A moulded HDPE spray tank needs a threaded connection at its lowest point, for a bought outlet fitting with a strainer.

Datum: the tank's outer surface, measured outward along the hole's axis.
- The tank's wall is 3 mm thick, with a 22 mm hole in the middle of a flat 36 mm square.
- The fitting has a female thread M30 x 2 in a skirt 11 mm deep and 36 mm across. Its flat seal must land 14 mm from the datum.
- Its strainer, 16 mm in diameter, passes through into the tank.
- It is taken off by hand for cleaning. The joint to the tank is permanent and must not leak.
- Crop chemicals; pressure is only the liquid's own height.
- 60 a year.

A permanent, tight joint to HDPE means welding, so the neck is HDPE too. It is turned from bar, and being round it can be spun against the tank to weld it.

A spigot of 21.8 mm centres it in the hole and ends level with the tank's inner face, so it makes no rim that would hold liquid back. The flange is 34 mm wide and, once welded, 2 mm thick. It fits the flat and gives the weld its area, and the fitting's skirt still ends 1 mm short of it.

The weld sinks the neck by about 0.5 mm. Turned with a 2 mm flange and a 3 mm spigot, it would land the seal at 13.5 mm and leave a 0.5 mm rim in the tank. So it is turned with a flange 2.5 mm thick and a spigot 2.5 mm long, 17 mm over all, and the weld brings the seal to 14 mm and the spigot's end level.

The M30 x 2 thread ends in a 3 mm relief, where the tool runs out. The bore is 17 mm and passes the strainer with 0.5 mm all round. On the end face stands a bead 1.5 mm wide and 0.8 mm high. It presses the seal on a narrow ring, so hand force is enough to close it.

CAD program (build123d, mm):

```python
"""Outlet neck."""

from functools import cache
from build123d import *

TANK_WALL = 3
SUMP_Z = 200
OUTLET_D, OUTLET_PITCH, OUTLET_Z, OUTLET_HOLE = 30, 2, 186, 22  # M30 x 2
NECK_FLANGE, NECK_WALL, NECK_BEAD = 2, 2.5, (1.5, 0.8)  # the neck is spin-welded into the tank, and seals on a narrow bead
WELD_SINK = 0.5  # the flange is turned thicker by what the weld sinks it
OUTLET_NECK = (OUTLET_D, OUTLET_PITCH, SUMP_Z - OUTLET_Z, OUTLET_HOLE)


def turned(outline, at=Location(), mode=Mode.ADD):
    """A half section of (radius, height) points, revolved about the z axis of a place."""
    half = Face(Wire.make_polygon([(r, 0, z) for r, z in outline]))
    add(at * Solid.revolve(half, 360, Axis.Z), mode=mode)


def neck_outline(d, pitch, high, hole):
    """From the bead down the outside to the spigot's end, and the bore. The tank's outer surface is z = 0, and the flange reaches below it by what the weld melts."""
    crest, root, spigot, relief, bore, lip = d / 2, d / 2 - 0.7 * pitch, hole / 2 - 0.1, NECK_FLANGE + 1.5 * pitch, hole / 2 - NECK_WALL, high - NECK_BEAD[1]
    return [(bore + NECK_BEAD[0], high), (bore + NECK_BEAD[0], lip), (root, lip), (crest, lip + root - crest), (crest, relief), (root, relief), (root, NECK_FLANGE),
            (crest + 2, NECK_FLANGE), (crest + 2, -WELD_SINK), (spigot, -WELD_SINK), (spigot, -TANK_WALL), (bore, -TANK_WALL), (bore, high)]


@cache
def make_outlet_neck():
    with BuildPart() as neck:
        turned(neck_outline(*OUTLET_NECK))
    return neck.part


result = make_outlet_neck()
```
